- A status light on each side of a hotel robot's base; this part spreads the light and closes the opening.
- It sits on a black ABS cover with a 3 mm wall and a 96 mm round hole, centred 90 mm above the floor.
- The cover's face lies 3.6 mm inside the base's outer surface. That surface is slightly curved and leans: its half width grows from about 242 mm at 36 mm height to 251 mm at 144 mm.
- A flexible LED disc lies flat against the cover's back.
- Nothing may stand out past the base's surface. The skirt around leaves a 170 mm circle.
- Shoes and trolleys hit it, up to 200 N; it is wiped with cleaning agents.
- 6,000 a year, for both sides.

Opal polycarbonate both diffuses the LEDs and bends under a kick where acrylic would crack. The 200 N push is still to be tested, as the LED disc lies close behind.

The disc is 108 mm across, so a 6 mm rim bears on the cover all round the 96 mm hole and takes the adhesive. It is 2.5 mm thick. With a 0.1 mm bond its face stays 1 mm inside the base's surface. A low trolley's corner sliding along the side would still catch a square edge: the base curves, so at mid height such an edge would stand 1.4 mm further out than the edge of the skirt's opening. So the face has a bevel all round, which leads the corner over the disc. At front and rear it is 3.3 mm wide and 1.5 mm deep; toward the top and bottom, where the step is smaller, it gets shallower.

A ring on the back, 95.5 mm outside and 1.5 mm thick, enters the hole by about 2 mm. It centres the disc while the adhesive sets, and a key at its bottom, 3 mm wide and standing out 1.5 mm, sets the disc's turn. The base curves more upright than lengthwise, so a disc glued in a quarter turn off would gape by up to 1.4 mm. The cover's designer is asked for a notch for the key at the bottom of the hole, 3.4 mm wide and 2 mm deep, before the moulds are made; the rim hides both. The face follows the base's lean and slight curve, which a flat cut disc could not do, so it is injection moulded. The gate is at the bottom edge, where the bevel leaves the most height, 1.8 mm. The base is alike front and rear, so one mould serves both sides.

CAD program (CadQuery, mm):

```python
"""Side disc."""

import math
import cadquery as cq

BASE = [(z, z, w, -l, l, 3, 3) for z, w, l in ((15, 238, 236), (50, 244.5, 245), (100, 249, 252.5), (150, 251.5, 256), (205, 252.7, 258))]
WALL = 3.5
TRIM_WALL = 2.5
BOND = 0.1
BAND_DEPTH = WALL + BOND
DISC_D = 108
DISC_HOLE = 96
DISC_Z = 90
KEY = (3, 1.5)  # width, and how far it stands out from the ring
BEVEL_X = 245  # the foot of the bevel at mid height, 1.5 under the face's edge
BEVEL_LEAN = 4.5  # degrees, about as the base leans here


def section_points(row, count=48):
    z_rear, z_front, half, y_rear, y_front, n_rear, n_front = row
    points = []
    for k in range(count):
        across, along = math.sin(2 * math.pi * k / count), -math.cos(2 * math.pi * k / count)
        n = n_front if along > 0 else n_rear
        r = (abs(across) ** n + abs(along) ** n) ** (-1 / n)
        f = (1 + r * along) / 2
        points.append(cq.Vector(half * r * across, y_rear + (y_front - y_rear) * f, z_rear + (z_front - z_rear) * f))
    return points


def lofted(rows, depth):
    """The solid whose surface lies depth inside the one through the rows."""
    rings, wires = [section_points(row) for row in rows], []
    for i, ring in enumerate(rings):
        points = []
        for k, p in enumerate(ring):
            a, b = p - rings[max(i - 1, 0)][k], rings[min(i + 1, len(rings) - 1)][k] - p
            rise = a * (b.Length / a.Length) + b * (a.Length / b.Length) if 0 < i < len(rings) - 1 else a + b
            normal = (ring[(k + 1) % len(ring)] - ring[k - 1]).cross(rise).normalized()
            if i in (0, len(rings) - 1):
                normal = cq.Vector(normal.x, normal.y, 0)
            points.append(p - normal * depth)
        half = len(points) // 2
        rear, front = (points[1] - points[-1]) * 0.5, (points[half + 1] - points[half - 1]) * 0.5
        sides = ((points[:half + 1], [rear, front]), (points[half:] + points[:1], [front, rear]))
        wires.append(cq.Wire.assembleEdges([
            cq.Edge.makeSpline(side, tangents=ways, parameters=list(range(half + 1)), scale=False)
            for side, ways in sides
        ]))
    return cq.Solid.makeLoft(wires)


def base_skin(depth=0):
    return lofted(BASE, depth)


LENS_DEPTH = BAND_DEPTH - BOND - TRIM_WALL


def disc_stock(depth=WALL, d=DISC_D, bore=0):
    stock = cq.Workplane("YZ", origin=(200, 0, DISC_Z)).circle(d / 2).extrude(70)
    if bore:
        reach = d / 2 + KEY[1]
        stock = (
            stock
            .moveTo(0, -reach / 2).rect(KEY[0], reach).extrude(70)  # a key at the bottom sets the disc's turn
            .moveTo(0, 0).circle(bore / 2).cutBlind(70)
        )
    return stock.cut(base_skin(depth))


lean = math.radians(BEVEL_LEAN)
axis = cq.Vector(math.cos(lean), 0, -math.sin(lean))
bevel = cq.Solid.makeCone(DISC_D / 2 + 20, DISC_D / 2 - 20, 20, pnt=cq.Vector(BEVEL_X, 0, DISC_Z) - axis * 10, dir=axis)

result = (
    disc_stock()
    .union(disc_stock(WALL + 2, DISC_HOLE - 0.5, DISC_HOLE - 3.5))  # a spigot in the wheel cover
    .intersect(base_skin(LENS_DEPTH))
    .intersect(bevel)  # bevels the face's edge, 1 in 2
)
```
